Above the electronics of a cleaning robot, a 2 mm aluminium tray has an opening 304 mm wide and 235 mm long. It needs a lid (400 a year) that keeps spilt water out and carries a full water tank of 352 x 264 mm and 17 kg, centred over the opening. Low fences, welded to the lid, stand 5 mm outside the tank, and a level sensor 12 mm deep is stuck on 5 mm behind it. From the tank's middle, hose couplings limit the lid 142 mm to the front; at the sides, hood supports start at x ±205, and from 134 mm behind the middle, gas-spring feet start at x ±193. Technicians open it only for repairs.

The tank presses evenly, 170 N on 352 x 264 mm or 1.8 kPa. A 2 mm aluminium plate, taken as simply supported round the opening, sags about 0.07 x 0.0018 x 235⁴ / (70,000 x 2³) = 0.7 mm. That is small enough for a foam gasket, so a flat laser-cut sheet does, and the fences weld to it.

The plate is 370 mm wide and 291 mm long, which takes the fences and the sensor. Only along the middle 194 mm does it widen to 396 mm. These ears hold three screws a side at x = ±191, outside the fences, so the screws stay clear of the tank, and the ears stay 7 mm short of the hood supports. The narrow rear ends pass the gas-spring feet with 8 mm to spare.

The screw holes are 4.5 mm for M4, and the corners have a 3 mm radius. The plate is powder coated together with its fences.

The model, in build123d:

```python
"""Hatch. It lies under the tank, screwed down on a gasket over the opening to the battery and the boards.

The origin is the robot's: the tank's middle is at x = 0, y = 457, the front is toward -y, and the tray's top is at z = 303.
"""

import math
from build123d import *

alu_t = 2
clearance = {3: 3.4, 4: 4.5, 5: 5.5, 6: 6.6, 8: 9}
slot_z = (253, 301)
tray_z = slot_z[1] + alu_t
hatch_plate = (198, 317, 608)
gasket_t = 2
tank_half = 176
tank_play = 5
hatch_z = tray_z + gasket_t
tank_z = hatch_z + alu_t
X, Y, Z = Vector(1, 0, 0), Vector(0, 1, 0), Vector(0, 0, 1)
sides = (1, -1)
CUT = Mode.SUBTRACT


def pairs(points):
    """Each point on the left, then each on the right."""
    return [(s * p[0], *p[1:]) for s in sides for p in points]


hatch_screws = pairs([(hatch_plate[0] - 7, y) for y in (375, 457, 539)])


def outline(points):
    """A closed sketch through (u, v) corners; a third number rounds that corner."""
    runs = []
    for k, p in enumerate(points):
        a, b, c = Vector(*points[k - 1][:2]), Vector(*p[:2]), Vector(*points[(k + 1) % len(points)][:2])
        if len(p) > 2 and p[2]:
            u, v = (a - b).normalized(), (c - b).normalized()
            half = math.radians(u.get_angle(v)) / 2
            runs.append((b + u * (p[2] / math.tan(half)), b + (u + v).normalized() * (p[2] / math.sin(half) - p[2]), b + v * (p[2] / math.tan(half))))
        else:
            runs.append((b,))
    with BuildSketch() as sketch:
        with BuildLine():
            for before, run in zip([runs[-1], *runs], runs):
                Line(before[-1], run[0])
                if len(run) > 1:
                    ThreePointArc(*run)
        make_face()
    return sketch.sketch


def across(points):
    """A line that runs from the right side over to the left one, from its left half."""
    return [(-p[0], *p[1:]) for p in points[::-1]] + list(points)


def discs(points, d):
    with BuildSketch() as sketch:
        with Locations(*points):
            Circle(d / 2)
    return sketch.sketch


def along(axis, sketch, a, b, mode=Mode.ADD):
    """Extrudes a sketch from a to b along x (the sketch is in y, z), y (in x, z) or z (in x, y)."""
    plane, way = {"x": (Plane.YZ.offset(a), X), "y": (Plane.XZ.offset(-a), Y), "z": (Plane.XY.offset(a), Z)}[axis]
    return extrude(plane * sketch, abs(b - a), dir=way * (1 if b > a else -1), mode=mode)


def holes(axis, points, d, a, b):
    return along(axis, discs(points, d), a, b, CUT)


(half, front, rear), inner = hatch_plate, tank_half + tank_play + alu_t + 2
left = [(inner, front, 3), (inner, 360, 3), (half, 360, 3), (half, 554, 3), (inner, 554, 3), (inner, rear, 3)]
with BuildPart() as part:
    along("z", outline(across(left)), hatch_z, tank_z)
    holes("z", hatch_screws, clearance[4], hatch_z, tank_z)

result = part.part
```
